Four quadcopter arms, each 16 mm wide and 4 thick, lie along the diagonals between a floor plate and this plate, which clamps them from above. Taking the frame's centre as datum, with x toward the tail, M3 screws come down through it on a 60 mm square. Others come up on a 30.5 mm square into M3 press nuts, which need a 4.2 mm hole and sit on its upper face. Standoffs 5 mm across rise past it at x = −30, y = ±12.5 and x = 31.5, y = ±15.25.

A motor 180 mm out on each arm pulls up 15 N, and the two plates share the moment. The craft must stay light and lands in wet grass; carbon and glass laminate are ruled out by the shop. Make 5,000 a year.

I make this an X, because load only runs along the arms and the standoffs stand in the gaps between them. Each limb ends in a round ear of 8 mm radius, the arm's half width, and clears the nearest standoff by 1 mm.

The plate and the floor plate work as flanges 6 mm apart. At an inner screw the moment is 15 × 158.4 = 2.4 N m, which puts about 400 N of push into this plate. Beside the 4.2 mm hole some 9.5 mm of width is left, so at 2 mm thick the stress is 21 MPa. Phenolic laminate holds about 50 for long, at half the mass of aluminium.

Fillets of 12 and 16 mm fill the four inner corners, where the limbs meet. The plate is drilled and routed from sheet; the press nuts bite into plain holes, and the outer holes are 3.2 mm with a small countersink on top.

CAD program (CadQuery, mm):

```python
"""Clamp plate."""

import math
import cadquery as cq

ARM_ANGLE = 45
PLATE_T = 2
STACK = 30.5  # flight controller pattern 30.5 x 30.5, M3; the inner arm screws stand on it
EAR_SQUARE = 60  # outer arm screws
M3_CLEAR = 3.2
LEAD_IN = 0.3  # countersink on the side where a screw enters its hole
ARM_W = 16
ROOT_TAPER = 6.5  # degrees by which each limb narrows toward the centre, on its edge facing +y or -y
EAR_R = ARM_W / 2
CLAMP_SIDE_R = 12
CLAMP_END_R = 16
PRESS_NUT_HOLE = 4.2
EAR_X = EAR_SQUARE / math.sqrt(2)  # along an arm


def polar(radius, angle):
    a = math.radians(angle)
    return cq.Vector(radius * math.cos(a), radius * math.sin(a), 0)


def cross(taper, side_r, end_r):
    """An X with a round ear over each outer arm screw, and a waist at each side and each end."""
    ear = polar(EAR_X, ARM_ANGLE)
    side, end = ear + polar(EAR_R, ARM_ANGLE + 90 + taper), ear + polar(EAR_R, ARM_ANGLE - 90)
    tip = ear + polar(EAR_R, ARM_ANGLE)
    side_y = side.y - side.x * math.tan(math.radians(ARM_ANGLE + taper))
    end_x = end.x - end.y / math.tan(math.radians(ARM_ANGLE))
    return (
        cq.Workplane("XY")
        .moveTo(0, 0)
        .lineTo(0, side_y)
        .lineTo(side.x, side.y)
        .threePointArc((tip.x, tip.y), (end.x, end.y))
        .lineTo(end_x, 0)
        .close()
        .extrude(PLATE_T)
        .mirror("XZ", union=True)
        .mirror("YZ", union=True)
        .edges("|Z")
        .filter(lambda e: abs(e.Center().x) < 0.01)
        .fillet(side_r)
        .edges("|Z")
        .filter(lambda e: abs(e.Center().y) < 0.01)
        .fillet(end_r)
    )


plate = (
    cross(ROOT_TAPER, CLAMP_SIDE_R, CLAMP_END_R)
    .faces(">Z")
    .workplane(origin=(0, 0, PLATE_T))
    .rarray(STACK, STACK, 2, 2)
    .hole(PRESS_NUT_HOLE)
    .faces(">Z")
    .workplane(origin=(0, 0, PLATE_T))
    .rarray(EAR_SQUARE, EAR_SQUARE, 2, 2)
    .cskHole(M3_CLEAR, M3_CLEAR + 2 * LEAD_IN, 90)
)

result = plate
```
